- Rear half of a toy robot's body. It goes on last, from behind, and stops the head's and arms' travel.
- Datum: x from centre, y rearward, z above floor.
- Chest: meets at y 1, but at y −4.5 round the neck (x ±16.6, above z 69); boss ends of 4.4 at (±24.5, −5, 60), (±28.5, −13, 43.5). Chassis bosses: (±12, 24, 27). All take 2.2 screws.
- Chassis: comes up through the belly to z 34.2, back to y 20.2 within x ±25 and to y 20.8 from there out to x ±31. Track pods: outside x ±31, up to z 36.7.
- Arm pegs: 8.4 on y 1, z 50, x ±38.5–42.6; inside, a 13 × 2 flange with a 3.5 lug, out to radius 6.4.
- Neck: 25 at y −4.5; flange 28 × 1.7 from z 76.7, with a 3 lug below, at radius 10.95–12.3.
- Pads, 5 × 2.4 × 1.5, brake pegs and flange.
- Speaker: 23 diameter, at (0, 17, 58.5), facing back and 35° up.
- USB-C plug, 12.35 × 6.5: (11, 45.8) in x, z. Switch: (−11, 46.4). Lamps: x −3.4 and 1, z 44.8.
- Stops: 0.94 N m per arm, 1 N m at the head.
- 200,000 yearly.

Because this half closes the body, I put the screw wells, the stops, the pads and the speaker on it. It is an ABS moulding drawn rearward, with a 1.7 mm wall.

Six towers carry wells for the screws, so all are driven from one side. Cups on four of them take the chest's bosses and locate the halves.

Ribs end in planes through the arm and neck axes, so the lugs meet them flat. At an arm, 0.94 N m on 8.3 mm² at 5.2 mm radius gives 22 MPa. At the neck it is 28.

The pad pockets are shallower than the pads: 0.35 mm of squeeze for rubber at the arms, 0.55 for foam at the neck, each less 0.1 mm of bearing play.

A sloping ring seats the speaker behind a grille of holes about 1.5 mm across. The plug gets an opening of 13 × 7 mm.

CAD program (CadQuery, mm):

```python
"""Torso back."""

import math
import cadquery as cq

PX = (1, 0, 0)
PY = (0, 1, 0)
NY = (0, -1, 0)
PZ = (0, 0, 1)
SIDES = (1, -1)  # the robot's left and right
DRAFT = 0.6
CLEAR = 2.4
BOSS = 4.5
WELL = 4.8
TOWER = 7.4
SEAT = 1.5
WHEEL_D = 25
AXLE = (3, WHEEL_D / 2)
CHEEK_X, BELLY_Z, TUB_TOP = 25, 11, 34.2
CHEEK = [(-8.9, 9.7, 7), (*AXLE, 9.8), (15.3, 21.5, 5.5), (16.8, 30.2, 4), (-14.5, 30.2, 4)]
TUB = [(-10.5, BELLY_Z), (12, BELLY_Z), (20, 19.5), (20.2, TUB_TOP), (-16.4, TUB_TOP), (-16.2, 19.5)]
BACK_SCREW_X, BACK_SCREW_Y, BACK_SCREW_Z = 12, 24, 27
BOARD_T = 1.2
MAIN_Z = 43
USB_X = 11
SWITCH_X = -11
CHARGE_LAMPS = {"red": -3.4, "green": 1}  # charging and full, each behind a hole in the back
SPEAKER_D, SPEAKER_Y, SPEAKER_Z, SPEAKER_LEAN = 23, 17, 58.5, 35  # its rim passes over the power switch as the back goes on
SEAM, NECK_Y, TORSO_WALL, FLANK_Z = 1, -4.5, 1.7, 36.9
TORSO = [(8, -16.2, 21.5, 36), (13, -19, 24.2, 36), (18, -21.7, 26.4, 36), (23, -24.3, 27.9, 36), (28, -26.9, 28.7, 36), (33, -29.4, 29, 36),
         (38, -31.7, 29, 36), (43, -33.1, 28.6, 36), (48, -30.9, 26.6, 36.3), (53, -26.1, 23.3, 36.7), (58, -21.3, 20.2, 37), (63, -16.2, 17, 37.3),
         (68, -11.3, 13.8, 37.6), (73, -7, 10.6, 37.9)]
FLANK = [(33, -21.5, 23.6, 42), (39, -21.8, 23.3, 42), (45, -20.3, 21.8, 42.1), (51, -13.5, 18.8, 42), (57, -7.8, 15, 41), (63, -3.5, 10.6, 36.9)]
FRONT_VIEW = [(21, BELLY_Z), (30.6, 25), (30.6, FLANK_Z), (50, FLANK_Z), (50, 57.5)]
SHOULDER_TOP, SHOULDER_BLEND, COLLAR_R, COLLAR_TOP, COLLAR_BLEND = 71.8, 1.5, 16.6, 80.2, 0.7
GROOVE_W, GROOVE_DEEP = 0.55, 0.35
NECKLINE = [(0, 52.4), (9, 53.7), (15.3, 58.4), (19, 64.5), (20.8, 73)]
OUTER_LINE = [(20.3, 9), (21.7, 28), (22.7, 43), (23.4, 55.6), (26.3, 73)]
TORSO_SCREWS = [(24.5, 60, -5), (28.5, 43.5, -13)]  # x, z and where the bosses meet
NECK_D, NECK_FLANGE_D, NECK_FLANGE_Z, NECK_FLANGE_T, NECK_LUG_H = 25, 28, 76.7, 1.7, 3
BORE_PLAY = 0.2
PAD, PAD_SQUEEZE, NECK_SQUEEZE = (5, 2.4, 1.5), 0.35, 0.55
PAD_SEAT, NECK_PAD_SEAT = PAD[2] - PAD_SQUEEZE, PAD[2] - NECK_SQUEEZE
SHOULDER_Z = 50
SOCKET_X = (38.5, 42.6)
PEG_D = 8.4
PEG_FLANGE_D = 13
PEG_FLANGE_T = 2
ARM_LUG_H = 3.5


def slope(degrees):
    return math.tan(math.radians(degrees))


def polar(r, degrees):
    return r * math.cos(math.radians(degrees)), r * math.sin(math.radians(degrees))


def mirrored(points):
    """The points of a half outline, followed by their mirror images."""
    return [*points, *((-x, y) for x, y in reversed(points) if x)]


def cone(at, along, d, length, draft=DRAFT):
    """A round boss or core pin: d at its root, thinner by the draft toward its tip."""
    at, along = cq.Vector(at), cq.Vector(along)
    if draft:
        return cq.Solid.makeCone(d / 2, d / 2 - length * slope(draft), length, at, along)
    return cq.Solid.makeCylinder(d / 2, length, at, along)


def block(xs, ys, zs, grows=None, draft=DRAFT):
    """A block between the given limits; as a rib it thins by the draft along the way (PY or NY) that it grows."""
    w, length, h = (abs(b - a) for a, b in (xs, ys, zs))
    x, y, z = ((a + b) / 2 for a, b in (xs, ys, zs))
    if grows is None:
        return cq.Workplane("XY", origin=(x, y, z)).box(w, length, h)
    root = cq.Plane((x, y - grows[1] * length / 2, z), PX, grows)
    lean = 2 * length * slope(draft)
    return cq.Workplane(root).rect(w, h).workplane(offset=length).rect(w - lean, h - lean).loft(ruled=True)


def inset_polygon(points, inset):
    """An anticlockwise polygon with each side moved inward."""
    out = []
    for a, b, c in zip(points[-1:] + points, points, points[1:] + points[:1]):
        u, v = ((cq.Vector(*q) - cq.Vector(*p)).normalized() for p, q in ((a, b), (b, c)))
        out.append(cq.Vector(*b) + cq.Vector(-u.y - v.y, u.x + v.x) * (inset / (1 + u.dot(v))))
    return out


def polygon(points):
    return lambda inset: cq.Wire.makePolygon(inset_polygon(points, inset), close=True)


def belt(circles):
    """The outline that runs anticlockwise round the circles (x, y, r)."""
    def outline(inset):
        normals = [math.degrees(math.atan2(b[1] - a[1], b[0] - a[0]) - math.acos((a[2] - b[2]) / math.dist(a[:2], b[:2]))) for a, b in zip(circles, circles[1:] + circles[:1])]
        arcs = []
        for (x, y, r), start, end in zip(circles, normals[-1:] + normals, normals):
            arcs.append([cq.Vector(x, y) + cq.Vector(*polar(r - inset, start + f * ((end - start) % 360))) for f in (0, 0.5, 1)])
        return cq.Wire.assembleEdges([e for a, b in zip(arcs, arcs[1:] + arcs[:1]) for e in (cq.Edge.makeThreePointArc(*a), cq.Edge.makeLine(a[2], b[0]))])
    return outline


def rounded_box(half_x, half_y, r, at=(0, 0)):
    return belt([(at[0] + sx * (half_x - r), at[1] + sy * (half_y - r), r) for sx, sy in ((1, -1), (1, 1), (-1, 1), (-1, -1))])


def drawn(outline, start, end, inset=0.0, draft=DRAFT, plane="XZ"):
    """The outline drawn along the plane's normal from start to end, narrowing by the draft."""
    lean = abs(end - start) * slope(draft)
    place = cq.Plane.named(plane).location
    return cq.Solid.makeLoft([outline(inset).moved(place * cq.Location(cq.Vector(0, 0, start))),
                              outline(inset + lean).moved(place * cq.Location(cq.Vector(0, 0, end)))], True)


def turned(points, at):
    """A solid turned about the line through `at` along y, from (radius, y) corners."""
    return cq.Workplane("XY", origin=at).polyline(points).close().revolve(360, (0, 0, 0), (0, 1, 0))


def screw_well(at, length, seat=SEAT):
    """The tower and the well for a screw that passes out at `at`; +y leads back to the outside."""
    lean = length * slope(DRAFT)
    return (turned([(0, 0), (TOWER / 2, 0), (TOWER / 2 + lean, length), (0, length)], at),
            turned([(0, -0.01), (CLEAR / 2, -0.01), (CLEAR / 2, seat), (WELL / 2, seat), (WELL / 2 + lean, length + 0.01), (0, length + 0.01)], at))


def torso_section(z, half, depth, corner, crown, seam, taper):
    """Half a level section, from 3 mm past the seam: two sides that lean in, round corners and a crowned back."""
    front = half - taper * depth - corner[0]
    at_front, fall = depth - crown * front ** 2, 2 * crown * front
    knee = (half - taper * (at_front + fall * front)) / (1 - taper * fall)
    at_knee = at_front - fall * (knee - front)
    at_side = max(at_knee - corner[1], -1)
    spots = mirrored([(half + 3 * taper, -3), (half - taper * at_side, at_side), (knee, at_knee), (front, at_front), (0, depth + crown * front ** 2)])
    p = [cq.Vector(x, seam + t, z) for x, t in spots]
    return cq.Wire.assembleEdges([cq.Edge.makeLine(p[0], p[1]), cq.Edge.makeBezier(p[1:4]), cq.Edge.makeBezier(p[3:6]), cq.Edge.makeBezier(p[5:8]),
                                  cq.Edge.makeLine(p[7], p[8]), cq.Edge.makeLine(p[8], p[0])])


def torso_loft(rows, inset, corner, crown, taper):
    """A smooth body through the rows, thinner all round by inset."""
    wires = []
    for k, row in enumerate(rows):
        a, b = rows[max(k - 1, 0)], rows[min(k + 1, len(rows) - 1)]
        steep = lambda i: math.hypot(1, (b[i] - a[i]) / (b[0] - a[0]))
        depth = row[2] - SEAM - inset * steep(2)
        wires.append(torso_section(row[0], row[3] - inset * steep(3), depth, corner(depth), crown, SEAM, taper))
    return cq.Workplane(obj=cq.Solid.makeLoft(wires))


def front_view(inset):
    """The torso from ahead: bevelled belly, a notch over each pod, arched shoulders."""
    p = inset_polygon_of_view(inset)
    right, left = p[:5], p[6:]
    corners = left + right
    return cq.Wire.assembleEdges([*(cq.Edge.makeLine(a, b) for a, b in zip(corners, corners[1:])),
                                  cq.Edge.makeThreePointArc(right[-1], cq.Vector(0, SHOULDER_TOP - inset), left[0])])


def inset_polygon_of_view(inset):
    return inset_polygon(mirrored([*FRONT_VIEW, (0, SHOULDER_TOP + 15)]), inset)


def trunk(inset):
    """The back without collar and flanks."""
    body = torso_loft(TORSO, inset, lambda depth: (3.6 - inset, 3.6 - inset), 0.0035, 0.085)
    body = body.intersect(drawn(front_view, -SEAM + 4, -SEAM - 40, inset - 0.05, 0.7))
    if inset <= GROOVE_DEEP:
        body = body.faces(">Z").edges("not <Y").fillet(SHOULDER_BLEND - inset)
    return body


def flanks(inset):
    rows = FLANK[:-1] + [(FLANK[-1][0] - inset * 0.8, *FLANK[-1][1:3], FLANK[-1][3] + inset * 0.6)]
    body = torso_loft(rows, inset, lambda depth: (11 - inset, depth * 0.8), 0.0005, 0.04)
    return body.intersect(drawn(front_view, -SEAM + 4, -SEAM - 40, inset - 0.05, 0.7))


def collar(inset):
    """The square nape."""
    top = drawn(polygon([(-30, 58), (30, 58), (30, COLLAR_TOP), (-30, COLLAR_TOP)]), -NECK_Y + 4, -NECK_Y - 40, inset - 0.07, 1)
    sections = [torso_section(z, COLLAR_R - inset, depth - inset * 1.1, (12 - inset, 12 - inset), 0.004, NECK_Y, 0.02) for z, depth in ((56, 21), (84, 16.3))]
    half = cq.Workplane(obj=cq.Solid.makeLoft(sections, True)).intersect(top)
    if not inset:
        half = half.faces(">Z").edges("not <Y").fillet(COLLAR_BLEND)
    return half


def torso_side():
    """All that lies on this half's side of the parting, which steps forward to the neck's axis."""
    return block((-70, 70), (SEAM, 60), (0, 100)).union(block((-COLLAR_R - 0.05, COLLAR_R + 0.05), (NECK_Y, 10), (SHOULDER_TOP - 2.75, 100)))


def torso_body(inset):
    return trunk(inset).union(flanks(inset)).union(collar(inset))


def line_strip(start, end, width=GROOVE_W):
    """The corners of a narrow strip along a line of the front view."""
    a, b = cq.Vector(*start), cq.Vector(*end)
    t = (b - a).normalized()
    aside = cq.Vector(-t.y, t.x) * (width / 2)
    return [(p.x, p.y) for p in (a + aside, b + aside, b - aside, a - aside)]


def panel_lines():
    """The grooves of the chest that run on over the shoulder, two on each side."""
    lines = cq.Workplane("XZ")
    for s in SIDES:
        for path in ([(20.1, 68), NECKLINE[-1]], [(25.2, 66), OUTER_LINE[-1]]):
            lines = lines.polyline(line_strip(*((s * x, z) for x, z in path))).close()
    return lines.extrude(-40).cut(trunk(GROOVE_DEEP))


inside = torso_body(TORSO_WALL / 2)
inside_collar = collar(TORSO_WALL / 2)


def torso_shell():
    """Wall, panel lines, arm sockets and the neck's bearing."""
    inner, outer = SOCKET_X
    shell = torso_body(0).cut(panel_lines()).cut(torso_body(TORSO_WALL))
    # The opening in the belly
    shell = shell.cut(drawn(polygon(TUB), -CHEEK_X, CHEEK_X, -0.25, 0, "YZ"))
    for s in SIDES:
        shell = shell.cut(drawn(belt(CHEEK), s * (CHEEK_X - 0.25), s * 40, -0.25, 0, "YZ"))
    for s in SIDES:
        shell = (
            shell.union(cq.Workplane(obj=cone((s * (inner + 0.5), SEAM - 0.2, SHOULDER_Z), (s, 0, 0), PEG_D + 3.4, outer - inner - 0.5, 0)))
            .union(block((s * (inner - 0.14), s * outer), (SEAM, SEAM + 14), (SHOULDER_Z - 6.2, SHOULDER_Z + 6.2), NY).intersect(inside))
            .cut(cone((s * (inner - 1), SEAM, SHOULDER_Z), (s, 0, 0), PEG_D + BORE_PLAY, 7, 0))
        )
    shelf = block((-20, 20), (NECK_Y - 1, NECK_Y + 24), (NECK_FLANGE_Z - 1.8, NECK_FLANGE_Z + 0.4), NY).intersect(inside_collar)  # the shelf under the neck's flange
    groove = block((-20, 20), (NECK_Y - 0.3, NECK_Y + 14.4), (NECK_FLANGE_Z - 0.15, NECK_FLANGE_Z + NECK_FLANGE_T + 0.3), PY)
    mouth = block((-20, 20), (NECK_Y - 0.3, NECK_Y + 1.7), (NECK_FLANGE_Z - 0.7, NECK_FLANGE_Z + NECK_FLANGE_T + 0.85), PY, 20)  # leads the flange in
    return (
        shell.union(shelf)
        .cut(cone((0, NECK_Y, NECK_FLANGE_Z - 2), PZ, NECK_D, 3, 0))
        .cut(groove.union(mouth).intersect(cone((0, NECK_Y, NECK_FLANGE_Z - 1), PZ, NECK_FLANGE_D + 0.4, 4, 0)))
        .cut(cone((0, NECK_Y, NECK_FLANGE_Z), PZ, NECK_D + BORE_PLAY, 6, 0))
        .intersect(torso_side())
    )


GRILLE = [(x * 2.8, SPEAKER_Z + 1 + z * 2.6) for x in range(-2, 3) for z in range(-2, 3) if abs(x) + abs(z) < 4]


def back_openings():
    """The speaker's grille, the charge lamps' holes, room for a USB-C plug (13 x 7), and the switch's window."""
    ports = [(6.5, 3.5, 2.5, (USB_X, MAIN_Z + BOARD_T + 1.6)), (4.7, 2.6, 1, (SWITCH_X, MAIN_Z + BOARD_T + 2.2))]
    lamps = [cone((x, 32, MAIN_Z + BOARD_T + 0.6), NY, 1.9, 8) for x in CHARGE_LAMPS.values()]
    return [cone((x, 32, z), NY, 1.7, 22) for x, z in GRILLE] + lamps + [drawn(rounded_box(*port), -35, -22, -0.1) for port in ports]


def speaker_seat():
    """A ring that leans with the speaker and runs straight back to the wall."""
    centre = cq.Vector(0, SPEAKER_Y, SPEAKER_Z)
    normal = cq.Vector(0, -math.cos(math.radians(SPEAKER_LEAN)), -math.sin(math.radians(SPEAKER_LEAN)))
    ring = cq.Solid.extrudeLinear(cq.Wire.makeCircle(SPEAKER_D / 2 + 0.3, centre, normal), [], cq.Vector(0, 6, 0))
    bore = cq.Solid.extrudeLinear(cq.Wire.makeCircle(SPEAKER_D / 2 - 2, centre + normal * 0.01, normal), [], cq.Vector(0, 7, 0))
    return cq.Workplane(obj=ring).cut(bore)


def make_torso_back():
    flange, reach_of_lug = SOCKET_X[0] - PEG_FLANGE_T, PEG_FLANGE_D / 2
    tower_room = inside.union(block((-40, 40), (-20, SEAM), (0, 70)))
    back = torso_shell()
    for s in SIDES:
        for at in [(s * x, y, z) for x, z, y in TORSO_SCREWS] + [(s * BACK_SCREW_X, BACK_SCREW_Y, BACK_SCREW_Z)]:
            tower, well = screw_well(at, 32 - at[1])
            back = back.union(tower.intersect(tower_room)).cut(well)
        for x, z, y in TORSO_SCREWS:  # a cup on each tower takes the chest's boss, and so locates the halves
            back = back.union(turned([(BOSS / 2 + 0.05, 0), (TOWER / 2, 0), (TOWER / 2 - 0.12, -2.4), (BOSS / 2 + 0.5, -2.4), (BOSS / 2 + 0.1, -1.6)], (s * x, y, z)))
        for t in SIDES:  # these ribs end the arm's swing
            heights = SHOULDER_Z + t * (reach_of_lug - 2.8), SHOULDER_Z + t * (reach_of_lug + 0.2)
            rib = block((s * (flange - ARM_LUG_H - 1.6), s * 40), (SEAM, 24), heights, NY, 0.55).intersect(inside)
            back = back.union(rib.cut(block((s * (flange - 0.15), s * 42), (SEAM + reach_of_lug + 0.3, SEAM - 5), (40, 60), NY, -DRAFT)))
        back = back.union(block((s * 10, s * 17), (NECK_Y, NECK_Y + 16), (NECK_FLANGE_Z - NECK_LUG_H, NECK_FLANGE_Z - 0.3), NY).intersect(inside_collar))  # ends the head's turn
        back = back.cut(block((s * 38, s * (SOCKET_X[0] + PAD[1] + 0.15)), (SEAM + PEG_D / 2 + PAD_SEAT, SEAM + 2), (SHOULDER_Z - PAD[0] / 2 - 0.1, SHOULDER_Z + PAD[0] / 2 + 0.1)))
    # The seat of the neck's pad
    rim = NECK_Y + NECK_FLANGE_D / 2
    back = back.union(block((-4, 4), (rim + 0.4, rim + 5), (NECK_FLANGE_Z - 1.5, COLLAR_TOP - 1), NY).intersect(inside_collar))
    back = back.cut(block((-PAD[0] / 2 - 0.1, PAD[0] / 2 + 0.1), (rim - 3, rim + NECK_PAD_SEAT), (NECK_FLANGE_Z - 3, NECK_FLANGE_Z + NECK_FLANGE_T + 0.15)))
    # Flat seat and grille for the speaker
    back = back.union(speaker_seat().intersect(inside))
    for opening in back_openings():
        back = back.cut(opening)
    return back


result = make_torso_back()
```
